- Rolls between a fixed carrier pin and the hole of a cycloid disc, so that the disc can orbit while it drives the pin.
- Datum: the pin's axis. Pin 12.972 mm across, hard and ground.
- Disc: 16 mm thick, hole 21 mm, chamfered 0.5 at one face. The hole's centre circles the pin's axis at 2 mm.
- Two of these share one pin, one for each disc, in 34.2 mm between two plates.
- Load 3.3 kN, greased, reversing.
- Play between pin and disc decides the reducer's backlash: 0.002 mm is wanted, though holes and pins vary by more than that.
- 36,000 a year.

The disc always presses the roller against the pin, so running clearance in the bore adds nothing to the play. Only the wall counts. From the hole's centre, 2 mm of throw, 6.486 of pin and a wall of 2.013 add up to 10.499, against 10.5 for the hole. That leaves 0.001 a side. The bore can therefore be an easy 13 mm, with 0.028 of clearance for grease, and the outside becomes 17.026.

Holes and pins vary by more than the 0.002 of play, so the rollers are sorted by wall and matched to each unit.

I turn them from 100Cr6 tube, harden them through, and grind the bore first, then the outside on a mandrel, which keeps the wall even. At 16.9 mm long with 0.5 chamfers, the straight part is 15.9, a little more than the 15.5 mm of straight hole. Two of them leave 0.4 mm free between the plates.

The part in build123d (millimetres):

```python
"""Pin roller."""

from build123d import *

EDGE = 0.5
THROW = 2
PIN_D = 13
DISC_HOLE_D = 21
ROLLER_L, ROLLER_CLEARANCE, ROLLER_PLAY = 16.9, 0.028, 0.002
ROLLER_OD = DISC_HOLE_D - 2 * THROW + ROLLER_CLEARANCE - ROLLER_PLAY
CHAMFER = "chamfer"


def half_section(corners):
    """The sketch of a turned piece, from corners (radius, z) or (radius, z, kind, size); CHAMFER bevels the corner, any other kind rounds it."""
    with BuildSketch(Plane.XZ) as section:
        Polygon(*[corner[:2] for corner in corners], align=None)
        for r, z, kind, size in [corner for corner in corners if len(corner) == 4]:
            vertex = section.vertices().sort_by_distance((r, z, 0))[0]
            if kind == CHAMFER:
                chamfer(vertex, size)
            else:
                fillet(vertex, size)
    return section.sketch


def ring_section(bore, outside, height, edge):
    return [(bore / 2, 0, CHAMFER, edge), (outside / 2, 0, CHAMFER, edge), (outside / 2, height, CHAMFER, edge), (bore / 2, height, CHAMFER, edge)]


PIN_ROLLER_SECTION = ring_section(PIN_D, ROLLER_OD, ROLLER_L, EDGE)

with BuildPart() as roller:
    revolve(half_section(PIN_ROLLER_SECTION), Axis.Z)

result = roller.part
```
